In an air-operated valve drive, two opposed racks turn one central gear by 90°, plus up to 5° at each end. Please design that gear; we build 3,000 drives a year.

Heights are from the middle of the racks, on the shaft's axis. The racks are module 3 with a 20° pressure angle, and their datum lines lie 21.9 mm either side of the axis. The pitch radius must be 21 mm, which gives the 33 mm stroke. Cheeks on both sides of each rack leave 26.7 mm between them at the narrowest. They keep at least 16 mm from the axis and reach up to 19 mm.

The shaft is pushed up through the gear once it lies in the cylinder. It has a 21 mm square with corners rounded to 25.9 mm, starting on a shoulder at -13 mm. A stop cam on the same square must rest on the gear at +19 mm. At the 0° end of the turn, two flats of the square face the racks, and each rack has a tooth space directly opposite the axis.

Each rack pushes with 3.5 kN at most. The air inside is damp and carries oil.

A pitch radius of 21 mm at module 3 means 14 teeth. Without profile shift so few would be undercut: 1 - 7 × sin² 20° = 0.18 is the least shift that avoids it. The given racks sit 0.9 mm outside the pitch circle, which is a shift of 0.3, so the roots stay full.

The gear is C45 steel: turned, broached, then hobbed on an arbor in its own square, so that teeth and square share one axis. Nickel plating protects it from the damp air.

The hob is set so that a tooth is centred on one flat of the square, to enter the racks' spaces. A quarter turn is 3.5 teeth, so the opposite flat has a tooth too, but the other two have gaps. At the 0° end the gear must go in with the gaps facing the ends of the cylinder and the teeth facing the racks. A quarter turn wrong would put the racks half a tooth off, which is 4.7 mm or 12.9°.

The teeth are 26 mm wide, nearly all the room between the cheeks. Each is cut 0.15 mm thinner than its full form, so that it doesn't bind in the racks.

A hub carries the stop cam at +19 mm, above the racks. It is 31 mm across, which clears the cheeks and lies below the 36.3 mm root circle, so the hob can run out over it.

The square hole is 21.1 mm, 0.1 mm over the shaft, so the shaft slides through. About 5 mm of steel remains between its corners and the tooth roots.

CAD program (FreeCAD, mm):

```python
"""Gear, with z = 0 in the middle of the racks. It goes in along the cylinder, before the shaft."""

import FreeCAD as App
import Part
from FreeCAD import Vector
from math import asin, atan2, cos, degrees, pi, radians, sin, sqrt, tan

SQUARE_PLAY = 0.1
MODULE, TEETH, SHIFT, GEAR_HALF, GEAR_HUB, BACKLASH = 3, 14, 0.3, 13, 31, 0.15  # 147 Nm from two racks at 3.5 kN, before friction
PITCH_R = MODULE * TEETH / 2
DATUM_R = PITCH_R + SHIFT * MODULE
CAM_Z = 19
CAM_SEAT = 26
CAM_AF = 21


def polar(r, angle):
    return Vector(r * cos(radians(angle)), r * sin(radians(angle)), 0)


def flatted(d, across_x, across_y, start, end):
    """A round with four flats, along z."""
    bar = Part.makeCylinder(d / 2, end - start, Vector(0, 0, start))
    return bar.common(Part.makeBox(across_x, across_y, end - start, Vector(-across_x / 2, -across_y / 2, start)))


def gear_outline():
    """Involute teeth, 20 degrees."""
    base, root, tip = PITCH_R * cos(radians(20)), DATUM_R - 1.25 * MODULE, DATUM_R + MODULE

    def involute(r):
        roll = (max(r * r / base / base - 1, 0)) ** 0.5
        return degrees(roll - atan2(roll, 1))

    half = degrees((MODULE * (pi / 2 + 2 * SHIFT * tan(radians(20))) - BACKLASH) / 2 / PITCH_R) + involute(PITCH_R)
    flank = [(r, half - involute(r)) for r in (base + (tip - base) * (k / 5) ** 1.5 for k in range(6))]

    # The root fillet touches the root circle and the radial foot of the tooth
    fillet = 0.3 * MODULE
    centre_r = root + fillet
    turn = degrees(asin(fillet / centre_r))
    foot_r = sqrt(centre_r**2 - fillet**2)

    def tooth_side(middle, side):
        """Root fillet, radial foot and involute, from the root to the tip."""
        points = [polar(r, middle + side * angle) for r, angle in flank]
        curve = Part.BSplineCurve()
        curve.interpolate(points)
        foot = polar(foot_r, middle + side * half)
        centre = polar(centre_r, middle + side * (half + turn))
        halfway = centre + polar(fillet, middle + side * (half + turn / 2 + 225))
        valley = polar(root, middle + side * (half + turn))
        return [
            Part.Arc(valley, halfway, foot).toShape(),
            Part.LineSegment(foot, points[0]).toShape(),
            curve.toShape(),
        ]

    pitch = 360 / TEETH
    tip_angle = flank[-1][1]
    edges = []
    for k in range(TEETH):
        middle = k * pitch
        edges += tooth_side(middle, -1)
        edges.append(
            Part.Arc(polar(tip, middle - tip_angle), polar(tip, middle), polar(tip, middle + tip_angle)).toShape()
        )
        edges += reversed(tooth_side(middle, 1))
        edges.append(
            Part.Arc(
                polar(root, middle + half + turn),
                polar(root, middle + pitch / 2),
                polar(root, middle + pitch - half - turn),
            ).toShape()
        )
    return Part.Face(Part.Wire(edges))


gear = gear_outline().translated(Vector(0, 0, -GEAR_HALF)).extrude(Vector(0, 0, 2 * GEAR_HALF))
gear = gear.fuse(Part.makeCylinder(GEAR_HUB / 2, CAM_Z - GEAR_HALF, Vector(0, 0, GEAR_HALF)))
gear = gear.cut(flatted(CAM_SEAT, CAM_AF + SQUARE_PLAY, CAM_AF + SQUARE_PLAY, -GEAR_HALF, CAM_Z))

result = gear.removeSplitter()
Part.show(result)
```
